Please design the flooded section between a pressure bulkhead and the nose of an underwater vehicle. It is 160 mm long and 190.5 mm outside; x runs forward from its aft face, angles from the top toward starboard.

Aft it slides 32 mm over a 164.9 mm spigot (166.3 as far as x = 11), clocked by a 4 mm dowel on top at x = 4. Forward it takes a 166 mm nose spigot, 20 mm long. At both ends, clamp shoes reaching 18 mm from the joint pull on an 8 mm flange of radius 90.5, with a 20° flank to 86.5.

It carries a modem (24.6 mm neck at x = 76, 180°; M4 at x = 62, 155° and 205°), a water probe (same neck at x = 92, 107°; M3 24 mm fore and aft), an M16 switch at x = 46, 17°, an M4 anode to port, and two towing feet at x = 59 and 112, M5 13 mm either side of the top. One foot screw may see 570 N. It must fill and drain quickly. 60 a year, for sea water.

Water stands on both sides, so there is no pressure to carry. Threads and handling set the wall. I make it 5 mm of 6061-T6: six turns for an M5 foot screw and three for the M16 switch. At 570 N, an M5 thread 5 mm long shears at roughly 15 MPa. All the fittings' holes go right through, which is simpler to drill and harmless here.

Six 10 mm flood holes sit on the port side, in two rows. A 4 mm hole on top lets the last air out, and another at the belly lets the last water drain.

Both ends stay thicker for the clamp flanges and the two spigots. Under the clamp groove 86.5 − 83.25 = 3.25 mm is left. A notch open to the aft face drops over the dowel. It ends at x = 6.55, so the thinnest place is the flange's rim ahead of it, 8 − 6.55 = 1.45 mm. That is only 4 mm of the round, and the clamp shoe bears on the full flange to both sides. The hull is turned from thick tube in two chuckings, drilled, anodised and painted, with the anode's spot face masked both times: the anode works only on bare metal.

The part in FreeCAD (millimetres):

```python
"""Sensor hull."""

import math
import FreeCAD as App
import Part
from FreeCAD import Vector

HULL_R = 95.25
WALL = 5
BORE_R = HULL_R - WALL
FRAME_R = 80.5
JOINT_SENSOR = 2050
JOINT_NOSE = 2210
SENSOR_L = JOINT_NOSE - JOINT_SENSOR
TOP = 0
BELLY = 180
PORT = 270
EDGE = 0.5  # lead-in chamfers
MOUTH_R, MOUTH_L = 83.25, 12  # relief over the aft spigot's 166.3 mm collar; the nose's socket has the same radius
SEAT_R = 82.5
SEAT_L = 32
ANODE_SPOT = (80, PORT)  # station in the hull, angle
KEY_D, KEY_X = 4, 4  # dowels that clock the nose bulkhead
NARROW = 36
FLANGE_L = 8
FLANGE_R, GROOVE_R, FLANK = 90.5, 86.5, 20
BAND_PLAY = 0.5
NOSE_SPIGOT_L = 20
SENSOR_POCKET = (37, 134)
FLOOD_D, FLOOD_X, FLOOD_ANGLES = 10, (55, 88, 121), (225, 325)  # flood holes on the port side
BLEED_D, BLEED_X = 4, (85, 128)  # the air leaves under the tow bail, the last water at the belly
NECK_D = 25
MODEM_X = 76
MODEM_SCREW_X = 62
MODEM_SCREW_ANGLE = 25
PROBE_X = 92
PROBE_ANGLE = 107
PROBE_SCREW_X = 24
SWITCH_X, SWITCH_ANGLE = 46, 17
FOOT_SCREW_Y = 13
BAIL_FEET = (59, 112)
BLIND_M4 = 8.5
SPOT_D = 19
SPOT_DEPTH = 0.6
SEAM_GAP = 0.2


def around(x, angle, r=HULL_R, y=0):
    """On a cylinder of radius r, with z pointing outward at that angle; y shifts it sideways along the skin."""
    turn = App.Placement(Vector(x, 0, 0), App.Rotation(Vector(1, 0, 0), angle))
    return turn * App.Placement(Vector(0, y, math.sqrt(r * r - y * y)), App.Rotation())


FLOOD_HOLES = [around(x, a) for x in FLOOD_X for a in FLOOD_ANGLES]
BLEED_HOLES = [around(x, a) for x, a in zip(BLEED_X, (TOP, BELLY))]
MODEM_HOLES = [around(MODEM_SCREW_X, BELLY + s * MODEM_SCREW_ANGLE) for s in (-1, 1)]
PROBE_HOLES = [around(PROBE_X + s * PROBE_SCREW_X, PROBE_ANGLE) for s in (-1, 1)]
ANODE_SEAT = around(*ANODE_SPOT, HULL_R - SPOT_DEPTH)


def foot_holes(stations):
    return [around(x, TOP, y=s * FOOT_SCREW_Y) for x in stations for s in (-1, 1)]


def mirrored(profile, length):
    return [(length - x, r) for x, r in reversed(profile)]


def band_seat(width):
    """From a joint's face: the flange, its sloped flank, and the groove up to the skin."""
    flank = (FLANGE_R - GROOVE_R) * math.tan(math.radians(FLANK))
    end = width / 2 + BAND_PLAY
    return [(0, FLANGE_R), (FLANGE_L, FLANGE_R), (FLANGE_L + flank, GROOVE_R), (end, GROOVE_R), (end, HULL_R - EDGE), (end + EDGE, HULL_R)]


def mouth(depth):
    return [(0, MOUTH_R + EDGE), (EDGE, MOUTH_R), (MOUTH_L, MOUTH_R), (MOUTH_L + 2, SEAT_R), (depth, SEAT_R), (depth, FRAME_R)]


SENSOR_OUTSIDE = band_seat(NARROW) + mirrored(band_seat(NARROW), SENSOR_L)
NOSE_SOCKET = [(0, MOUTH_R + 1), (3, MOUTH_R), (NOSE_SPIGOT_L + 2, MOUTH_R), (NOSE_SPIGOT_L + 2, FRAME_R)]
SENSOR_BAY = [(SENSOR_POCKET[0], FRAME_R), (SENSOR_POCKET[0], BORE_R), (SENSOR_POCKET[1], BORE_R), (SENSOR_POCKET[1], FRAME_R)]
SENSOR_INSIDE = mouth(SEAT_L + SEAM_GAP) + SENSOR_BAY + mirrored(NOSE_SOCKET, SENSOR_L)


def half_section(outside, inside):
    """The face between two turned profiles."""
    points = [*outside, *reversed(inside), outside[0]]
    return Part.Face(Part.makePolygon([Vector(x, r, 0) for x, r in points]))


def bore(place, d, depth, above=1.5):
    """A hole down z; it starts a little above a curved face."""
    hole = Part.makeCylinder(d / 2, depth + above)
    hole.Placement = place * App.Placement(Vector(0, 0, -depth), App.Rotation(Vector(0, 0, 1), 10))
    return hole


def anode_seat(place):
    """A spot face that stays bare, and the anode's thread"""
    return [bore(place, SPOT_D, 0), bore(place, 4, BLIND_M4)]


def key_notch():
    """The notch for the bulkhead's dowel, on top of the hull's aft end."""
    r = (KEY_D + 0.1) / 2
    start, end = EDGE - KEY_X, EDGE + KEY_X
    a, b = Vector(start, -r, FRAME_R), Vector(end, -r, FRAME_R)
    c, d = Vector(end, r, FRAME_R), Vector(start, r, FRAME_R)
    outline = Part.Wire([
        Part.LineSegment(a, b).toShape(),
        Part.Arc(b, Vector(end + r, 0, FRAME_R), c).toShape(),
        Part.LineSegment(c, d).toShape(),
        Part.LineSegment(d, a).toShape(),
    ])
    return Part.Face(outline).extrude(Vector(0, 0, HULL_R - FRAME_R))


hull = half_section(SENSOR_OUTSIDE, SENSOR_INSIDE).revolve(Vector(0, 0, 0), Vector(1, 0, 0), 360)
hull = hull.cut(key_notch())

holes = [bore(place, NECK_D, WALL + 3) for place in (around(MODEM_X, BELLY), around(PROBE_X, PROBE_ANGLE))]
for d, places in ((FLOOD_D, FLOOD_HOLES), (BLEED_D, BLEED_HOLES)):
    holes += [bore(place, d, WALL + 2) for place in places]
for d, places in ((5, foot_holes(BAIL_FEET)), (4, MODEM_HOLES), (3, PROBE_HOLES), (16, [around(SWITCH_X, SWITCH_ANGLE)])):
    holes += [bore(place, d, WALL + 2) for place in places]  # tapped through: this section is wet
holes += anode_seat(ANODE_SEAT)
for hole in holes:
    hull = hull.cut(hole)

result = hull
Part.show(result)
```
